Left half of the camera housing under a toy quadcopter, split on the craft's middle plane; 200,000 a year. Datum: on that plane, underside of the belly floor, front end of its slot; y rearward, z up.

- Floor: 0.9 thick. Above it lies the battery, a lithium pouch cell, its underside at z 2.6 on ribs 11.1 apart. Slot 6 wide, narrowing to 5 over 8.8; ahead of it an opening 10.6 × 12.2. A stop peg at y 10.5. The housing slides in rearward, must not rattle, and comes off by hand.
- Lens barrel: 13.2 across, pivots at y −14.2, z −14.9 on 3 mm trunnions ending 10 from the middle. It swings from level to 26° down, held by a 1 mm rubber ring squeezed to 0.85 against a shoulder 7 from the middle.
- WiFi board: 20 × 18 × 1, underside centred at y 0.2, z −13.8, rising 14° rearward; 0.9 W.
- Right half: 1.4 mm screws at y/z −9.1/−9.6 and 6.7/−6.8.
- Three 0.7 mm leads leave to the left.
- Ground: z −26.
- A hand may pull down with 15 N.

Splitting on the middle plane lets barrel and board drop in sideways, and each half draws from its mould in that direction. ABS gives the clip its spring. The wall is 1.1 mm.

The body is 33 mm long and tapers from 17.5 to 14 mm high. It slopes 14° like the board, whose edge sits in a groove. Slots under, over and behind the board pass air for its 0.9 W. A flared opening stops the barrel on blunt lips at both ends of its swing.

Half the clip is moulded on top. Its wedged neck tightens in the slot, crush pads take up the floor's tolerance, and the barb of a 12.2 mm tongue presses the neck home. Pulled at mid-length, the 1.2 mm head sees roughly 10 MPa; pulled at the barrel, it nears yield and needs a test. A solid plinth below the floor would be over 4 mm thick against the 1.1 mm wall, sink under crush pads that bite only 0.03 mm, and slow the moulding. So it is cored from the middle plane, 5.1 mm deep, which leaves walls of 1.1 mm. The pocket's floor follows the slope of the case's top, which stays whole to tie the rear screw boss; draft thickens it to 1.4 mm at the pocket's end.

Two bosses with 1.1 mm pilots take the screws from the right half. A 2.8 mm hole in the side holds a grommet for the leads.

The model, in CadQuery:

```python
"""Camera case left.

The origin is the craft's: the brief's datum lies at y = CLIP_FRONT (-1), z = BAY_BOTTOM (-15.5), the underside of the belly floor.
This half lies at -x, which is left as seen from the front.
"""

import math
import cadquery as cq

WALL = 0.9
DRAFT = 0.6
VENT_W = 1.3
PILOT_D = 1.1
PILOT_DEPTH = 4.3
LEAD_IN = 0.3
BAY_BOTTOM = -15.5
CAMERA_AT, CAMERA_TILT = (0, -19.3, -31.4), 14  # middle of the case's front
CAMERA_W, CAMERA_L, CAMERA_FRONT_H, CAMERA_REAR_H, CAMERA_CORNER, CAMERA_EDGE = 24.5, 33, 17.5, 14, 5.5, 4.8
CASE_WALL, SEAT_PLAY = 1.1, 0.12
NOSE_D = 13.2
NOSE_PIVOT = 4.2
NOSE_TILT = 12
NOSE_SWING, NOSE_LIP, NOSE_FLARE = CAMERA_TILT + NOSE_TILT, 1.55, 55  # it swings up to level, and stops on the lips of the opening
TRUNNION_D = 3
TRUNNION_SPAN = 20
CHEEK_D = 5
CHEEK_SPAN = 14
RING_GAP = 0.85
CASE_VENT_L, CASE_VENT_PITCH, CASE_VENTS_UNDER, CASE_VENTS_OVER, CASE_VENTS_BEHIND = 13, 2.9, (11.5, 6), (14.6, 2), (-1.45, 2)  # first slot, count
WIFI_BOARD = (20, 18, 1)
WIFI_AT = (18.5, -2.4)
CAMERA_SCREWS, CAMERA_LEAD_HOLE = [(10.5, 3.9), (26.5, 2.8)], (19, 2.3, 2.8)  # y, z (and diameter)
CLIP_FRONT, CLIP_L, CLIP_W, CLIP_T, CLIP_PLINTH_W, CLIP_PLAY, CLIP_CRUSH = -1, 8.5, 10, 1.2, 12.4, 0.15, 0.03  # crush: how far its pads bite into the floor
CLIP_NECK, CLIP_WEDGE = 6, 0.5  # the neck narrows to the rear, by so much a side, and wedges in its slot
TONGUE_L, TONGUE_T, TONGUE_PRELOAD, BARB_H, BARB_HOLD, BARB_LEAD = 12.2, 1.1, 0.2, 0.8, 50, 20  # hold, lead: angles of the barb's two ramps


def tan(degrees):
    return math.tan(math.radians(degrees))


def block(x0, x1, y0, y1, tip, root, draft=DRAFT):
    """A rib or pocket along z, of these sizes at its tip and wider toward its root."""
    grow = abs(root - tip) * tan(draft)
    rims = [
        cq.Wire.makePolygon([(x0 - g, y0 - g, z), (x1 + g, y0 - g, z), (x1 + g, y1 + g, z), (x0 - g, y1 + g, z)], close=True)
        for z, g in ((tip, 0), (root, grow))
    ]
    return cq.Solid.makeLoft(rims, True)


def tied_boss(x, y, way, d, tip, root):
    """A boss that is drawn out into the wall beside it."""
    span, length = d / 2 + 1, root - tip
    wide = d + 2 * length * tan(DRAFT)
    return (
        cq.Workplane(cq.Plane(origin=(x, y, root), xDir=way, normal=(0, 0, -1)))
        .center(span / 2, 0)
        .slot2D(span + wide, wide)
        .extrude(length, taper=DRAFT)
    )


CAMERA = cq.Location(CAMERA_AT, (1, 0, 0), CAMERA_TILT)
NOSE = CAMERA * cq.Location((0, NOSE_PIVOT, 0), (1, 0, 0), NOSE_TILT + 90)  # on its pivot; z looks out of the lens
SIDEWAYS = cq.Location(cq.Plane.named("YZ"))  # x, y, z lie along the case's y, z, x
ACROSS = CAMERA * SIDEWAYS


def case_body(inset):
    """The right half of the camera's case, filled and inset from its outside; z runs across."""
    front, rear = CAMERA_FRONT_H / 2 - inset, CAMERA_REAR_H / 2 - inset
    side = (
        cq.Sketch()
        .polygon([(inset, -front), (CAMERA_L - inset, -rear), (CAMERA_L - inset, rear), (inset, front), (inset, -front)])
        .vertices()
        .fillet(CAMERA_CORNER - inset)
    )
    return (
        cq.Workplane()
        .placeSketch(side)
        .extrude(CAMERA_W / 2 - inset, taper=2)
        .faces(">Z")
        .edges()
        .fillet(CAMERA_EDGE - inset)
    )


def nose_way():
    """The opening in which the nose swings, flared above and below to leave blunt lips."""
    wide, lip = NOSE_D + 0.3, 0.05 + NOSE_LIP * tan(NOSE_SWING / 2 - 1)
    rims = [
        cq.Workplane(origin=(0, 0, z)).slot2D(2 * rise + wide, wide, 90).val()
        for z, rise in ((0, 0.05), (NOSE_LIP, lip), (NOSE_PIVOT + 1, lip + (NOSE_PIVOT + 1 - NOSE_LIP) * tan(NOSE_FLARE)))
    ]
    return cq.Solid.makeLoft(rims, True).moved(NOSE * cq.Location((0, 0, 0), (1, 0, 0), -NOSE_SWING / 2))


def case_vents():
    """Slots under, over and behind the WiFi board, through which the air passes; they run out from the middle plane"""
    half, high = VENT_W / 2, CAMERA_FRONT_H / 2
    row = lambda first, count: [first + k * CASE_VENT_PITCH for k in range(count)]
    spans = [(y - half, y + half, -high, 3.8 - high) for y in row(*CASE_VENTS_UNDER)] + [(y - half, y + half, high - 3, high) for y in row(*CASE_VENTS_OVER)]
    spans += [(CAMERA_L - 2.5, CAMERA_L + 0.5, z - half, z + half) for z in row(*CASE_VENTS_BEHIND)]
    return [block(*span, CASE_VENT_L / 2, -1, 1).moved(ACROSS) for span in spans]


def clip_pocket():
    """Cores out the clip's neck from the middle plane."""
    return block(
        CLIP_FRONT + CLIP_T, CLIP_FRONT + CLIP_L - CLIP_T, BAY_BOTTOM - 1.8, BAY_BOTTOM + WALL + CLIP_PLAY, CLIP_NECK / 2 - CLIP_WEDGE - WALL, -1
    ).moved(SIDEWAYS)


def plinth_pocket():
    """Cores out the clip's plinth from the middle plane, down to the case's sloping top."""
    front, rear, top = CLIP_FRONT + CASE_WALL, CLIP_FRONT + CLIP_L - CASE_WALL, BAY_BOTTOM - CLIP_PLAY - CASE_WALL
    (_, ay, az), (_, by, bz) = [
        (CAMERA * cq.Location((0, y, high / 2))).toTuple()[0] for y, high in ((0, CAMERA_FRONT_H), (CAMERA_L, CAMERA_REAR_H))
    ]
    floor = lambda y: (y, az + (y - ay) * (bz - az) / (by - ay))
    return (
        cq.Workplane("YZ")
        .polyline([floor(front), floor(rear), (rear, top), (front, top)])
        .close()
        .extrude(CLIP_PLINTH_W / 2 - CASE_WALL, taper=DRAFT)
    )


def clip_half():
    """Head and plinth grip the bay's floor between four crush pads, and the tongue's barb presses the wedged neck home."""
    under, over, rear, edge = BAY_BOTTOM - CLIP_PLAY, BAY_BOTTOM + WALL + CLIP_PLAY, CLIP_FRONT + CLIP_L, CLIP_FRONT - TONGUE_L
    ramp = lambda z: (edge + (z - BAY_BOTTOM - TONGUE_PRELOAD) / tan(BARB_HOLD), z)
    (tip, _), (crest, top) = ramp(under - 0.2), ramp(BAY_BOTTOM + BARB_H)
    neck = (
        cq.Workplane(origin=(0, 0, under - CLIP_T / 2))
        .polyline([(0, CLIP_FRONT), (CLIP_NECK / 2, CLIP_FRONT), (CLIP_NECK / 2 - CLIP_WEDGE, rear), (0, rear)])
        .close()
        .extrude(over - under + CLIP_T)
    )
    head = (
        cq.Workplane("YZ")
        .polyline([(CLIP_FRONT, over), (rear - 0.5, over), (rear, over + LEAD_IN), (rear, over + CLIP_T), (CLIP_FRONT, over + CLIP_T)])
        .close()
        .extrude(CLIP_W / 2, taper=DRAFT)
    )
    tongue = (
        cq.Workplane("YZ")
        .polyline([
            (tip, under - TONGUE_T), (CLIP_FRONT + 1, under - TONGUE_T), (CLIP_FRONT + 1, under),
            (crest + 0.6 + (top - under) / tan(BARB_LEAD), under), (crest + 0.6, top), (crest, top), ramp(under - 0.2),
        ])
        .close()
        .extrude(CLIP_W / 2, taper=DRAFT)
    )
    plinth = (
        cq.Workplane("YZ")
        .polyline([(CLIP_FRONT, under - 5), (rear, under - 5), (rear, under), (CLIP_FRONT, under)])
        .close()
        .extrude(CLIP_PLINTH_W / 2, taper=DRAFT)
    )
    clip = neck.union(head).union(tongue).union(plinth)
    for y in (CLIP_FRONT + 1.4, rear - 1.8):
        for root, face in ((under - 0.1, BAY_BOTTOM + CLIP_CRUSH), (over + 0.1, BAY_BOTTOM + WALL - CLIP_CRUSH)):
            pad = (
                cq.Workplane("YZ", origin=(1, 0, 0))
                .polyline([(y - 1.2, root), (y - 0.4, face), (y + 0.4, face), (y + 1.2, root)])
                .close()
                .extrude(CLIP_W / 2 - 0.2 - 1)
            )
            clip = clip.union(pad)
    return clip


def case_half():
    """What the two halves share, as the right one."""
    wide, play, rim = CAMERA_W / 2, SEAT_PLAY, CASE_WALL + SEAT_PLAY
    (board_w, board_l, board_t), (board_y, board_z) = WIFI_BOARD, WIFI_AT
    board = lambda gap, tip, root: block(
        board_y - board_l / 2 - gap, board_y + board_l / 2 + gap, board_z - gap, board_z + board_t + gap, tip, root
    )
    # for the nose's trunnion and the board's edge
    seats = (
        tied_boss(NOSE_PIVOT, 0, (-1, 0, 0), CHEEK_D, CHEEK_SPAN / 2 + RING_GAP, wide)
        .union(board(rim, board_w / 2 - 1.5, wide))
        .intersect(case_body(WALL / 2))
    )
    trunnion_hole = (
        cq.Workplane(cq.Plane(ACROSS))
        .workplane(offset=CHEEK_SPAN / 2)
        .center(NOSE_PIVOT, 0)
        .circle((TRUNNION_D + play) / 2)
        .extrude(TRUNNION_SPAN / 2 + 0.3 - CHEEK_SPAN / 2)
    )
    half = (
        cq.Workplane(obj=case_body(0).val().moved(ACROSS))
        .union(clip_half())
        .cut(case_body(CASE_WALL).val().moved(ACROSS))
        .cut(nose_way())
        .cut(clip_pocket())
        .cut(plinth_pocket())
    )
    for vent in case_vents():
        half = half.cut(vent)
    return (
        half.union(seats.val().moved(ACROSS))
        .cut(trunnion_hole)
        .cut(board(play, board_w / 2 + play, 0).moved(ACROSS))
    )


def case_bosses(d):
    first, second = [tied_boss(y, z, (0, 1, 0), d, 0, CAMERA_W / 2) for y, z in CAMERA_SCREWS]
    return first.union(second).intersect(case_body(WALL / 2)).val().moved(ACROSS)


pilots = cq.Workplane(cq.Plane(ACROSS)).pushPoints(CAMERA_SCREWS).circle(PILOT_D / 2).extrude(PILOT_DEPTH)
lead_y, lead_z, lead_d = CAMERA_LEAD_HOLE
lead_hole = (
    cq.Workplane(cq.Plane(ACROSS))
    .workplane(offset=CAMERA_W / 2 - 3)
    .center(lead_y, lead_z)
    .circle(lead_d / 2)
    .extrude(CAMERA_W / 2 + 3)
)

case = (
    case_half()
    .union(case_bosses(PILOT_D + 2 * CASE_WALL))
    .cut(pilots)
    .cut(lead_hole)
    .mirror("YZ")
)

result = case
```
